- Carries the foot of a 2.4 kg walking robot on its ankle roll joint.
- Datum: the roll axis, along y; y = 0 under the leg's pitch axis, z up.
- Rear: the roll servo's horn face at y = -18 looks forward, four M2 on a 16 circle and a 7.9 centring pilot. A driver reaches these screws only from the front.
- Front: a fixed journal, 7.8 in diameter, from y = 19.5 to a shoulder at 22.4.
- Between them hangs another servo, x = ±16, y = ±16, down to z = -11.5. The foot rolls ±30 degrees round it. It goes in after the foot is screwed to the horn. Between x = ±11 its front and back are recessed to y = ±12.3, which leaves room for the horn screws' 1.6 mm heads.
- Below: a flat sole plate with its top at z = -29.5, bolted up from underneath with M2 at x = ±6, y = -8 and 12.
- Loads: 23.5 N on the toe edge puts 41 N on the front journal and 17.5 N the other way at the rear. Roll drive stall is 1.8 N m.
- 60 a year.

The foot needs support at both ends of the roll axis with a servo between, so this is a U standing on the sole plate. I fold it from laser-cut 1.52 mm 5052-H32.

The rear arm lies on the horn and the front arm turns on the journal; they are 37 mm apart inside. The servo's lower corner swings at 19.7 mm radius, and the web's top is 28 mm below the axis, so the foot rolls freely.

The arms stand 39 mm tall, more than the space between them. A straight punch would foul the first arm at the second bend, so the brake needs a gooseneck.

Both arms are 23 mm wide. The rear one takes the drive: 1,800 / (1.52 x 23² / 6) = 13 MPa at stall.

Its screw holes are 2.1 mm, to clock the foot on the horn. The front arm has four matching 3.8 mm holes, through which the driver reaches them.

The part in CadQuery (millimetres):

```python
"""Foot yoke. The front arm's wide holes pass the driver to the horn screws."""

import math
import cadquery as cq

SHEET = 1.52  # 5052-H32
BEND = SHEET  # inside radius
M2_FIT = 2.1
M2_CLEAR = 2.4
HORN_FACE = 20.5
HORN_CIRCLE = 16.0
PILOT_D = 8.0
HORN_HOLES = [(HORN_CIRCLE / 2 * math.cos(math.radians(a)), HORN_CIRCLE / 2 * math.sin(math.radians(a))) for a in (45, 135, 225, 315)]
YOKE_OUT = HORN_FACE + SHEET
YOKE_R = 11.5
SOLE = 32.0
ANKLE_SERVO = 38.5  # roll servo behind the pitch axis
PAD = 1.0
SOLE_TOP = SOLE - PAD - SHEET
FOOT_ARM = ANKLE_SERVO - HORN_FACE
FOOT_BOLTS = [(x, y) for x in (-6, 6) for y in (-8, 12)]
HEIGHT = SOLE_TOP + YOKE_R - 2.2


def horn_pattern(d, length):
    """Four M2 on a 16 circle round a pilot hole: the bus servo's horn."""
    return (
        cq.Workplane("XZ")
        .pushPoints(HORN_HOLES)
        .circle(d / 2)
        .extrude(length)
        .union(cq.Workplane("XZ").circle(PILOT_D / 2).extrude(length))
    )


# The space between the arms, open at the top and the sides
inside = (
    cq.Workplane("XY")
    .box(4 * YOKE_R, FOOT_ARM - SHEET + HORN_FACE, 2 * HEIGHT, centered=(True, False, False))
    .translate((0, SHEET - FOOT_ARM, SHEET - SOLE_TOP))
    .edges("|X and <Z")
    .fillet(BEND)
)

yoke = (
    cq.Workplane("XY")
    .box(2 * YOKE_R, FOOT_ARM + YOKE_OUT, HEIGHT, centered=(True, False, False))
    .translate((0, -FOOT_ARM, -SOLE_TOP))
    .edges("|X and <Z")
    .fillet(BEND + SHEET)
    .edges("|Y and >Z")
    .fillet(7)
    .cut(inside)
)

yoke = yoke.cut(horn_pattern(M2_FIT, FOOT_ARM)).cut(horn_pattern(3.8, -YOKE_OUT))

foot_bolts = (
    cq.Workplane("XY", origin=(0, 0, -SOLE_TOP))
    .pushPoints(FOOT_BOLTS)
    .circle(M2_CLEAR / 2)
    .extrude(SHEET)
)

result = yoke.cut(foot_bolts)
```
